A 20 mm shaft slides up and down through a spline nut and turns with it. A steel collar clamped on the shaft, 40 mm across, limits the upward travel by meeting the nut's lower end. We need something between them to cushion an overrun.

Datum: the nut's lower end face, which is 39 mm across with a 20 mm bore. At the top of the working stroke the collar's face stands 11 mm below it, and nothing may touch within the stroke. The fitter also sets the axis's zero from the gap that is left there. A screwed-on cover surrounds the nut; its underside is 10.5 mm below the datum and has a 43 mm opening for the collar. The motor can push with 480 N; shaft and load weigh 6.6 kg and move at up to 1.12 m/s. Some oil from the nut is likely. 1,200 a year.

A plain ring of rubber can do this, cut from tube, with no mould to pay for, but the one drawn is too short for a full-speed overrun, and the 11 mm above the collar can't hold a longer one. NBR stands the nut's oil.

It is 10 mm long, so 1 mm of gap remains at the top of the stroke, which a feeler gauge can check for the zero once the cover is taken off over the collar. With the cover on, only 0.5 mm is open between the two. The 21 mm bore clears the shaft by 0.5 mm all round. The outside is 32 mm, inside both the nut's face and the collar, which leaves the rubber room to bulge when squeezed.

That gives 458 mm² of rubber, and the motor's 480 N presses it with about 1 MPa. A full-speed overrun brings ½ × 6.6 × 1.12² = 4.1 J from shaft and load, and the drive adds more than that: the 0.23 kg screw nut that moves the shaft spins at 56 turns a second with 3.5 J, and pulleys, belt and motor bring about 3 J. Squeezed to half its length, this ring stores only about 5 J at 70 Shore A, so those 10.6 J crush it further, and a motor that still pushes adds at least 2 J on the way. As drawn, it doesn't cushion a full-speed overrun.

That takes a 40 mm ring of 80 Shore A: squeezed by 16 mm, it stores about 19 J, against 10.6 J and the 6.6 J that the motor's 480 N, less 65 N of weight, brings over those 16 mm. It is then about 41 mm across and clears the cover's 43 mm opening; at 70 Shore A it would give nearly half its length and swell to about 44 mm, into the opening's rim. The collar would sit 30 mm lower, on a shaft made 30 mm longer at its lower end, so that the tool keeps its 30 mm of shaft below the collar; the tool too would then stand 30 mm lower. So the lead engineer has to decide on the longer shaft. Until it is agreed and drawn, the ring stays 10 mm long and the miss remains. The longer ring also remains to be tested before it is made.

It is glued to the nut. Since nut and shaft turn together, the collar doesn't twist it on contact.

CAD program (CadQuery, mm):

```python
"""Lower buffer. Rubber tube that cushions a stop collar. z = 0 is the end glued to the nut; z points down, toward the collar."""

import cadquery as cq

J3_POSE = 13
ARM2_Z = 248
NUT_PAD_H = 7
SHAFT_Z = 155
TOOL_END = 30
NUT_FLANGE_T = 6
SPLINE_NUT = (59, 31, 19)
COLLAR_T = 12
BUFFER_D, BUFFER_BORE, BUFFER_GAP = 32, 21, 1
SPLINE_TOP = NUT_PAD_H + NUT_FLANGE_T + SPLINE_NUT[2]  # the nut's upper end, above the underside of the arm that holds it
LOWER_BUFFER_L = ARM2_Z + SPLINE_TOP - SPLINE_NUT[0] - (SHAFT_Z + TOOL_END + COLLAR_T + J3_POSE) - BUFFER_GAP
length = LOWER_BUFFER_L

result = cq.Workplane("XY").circle(BUFFER_D / 2).circle(BUFFER_BORE / 2).extrude(length)
```
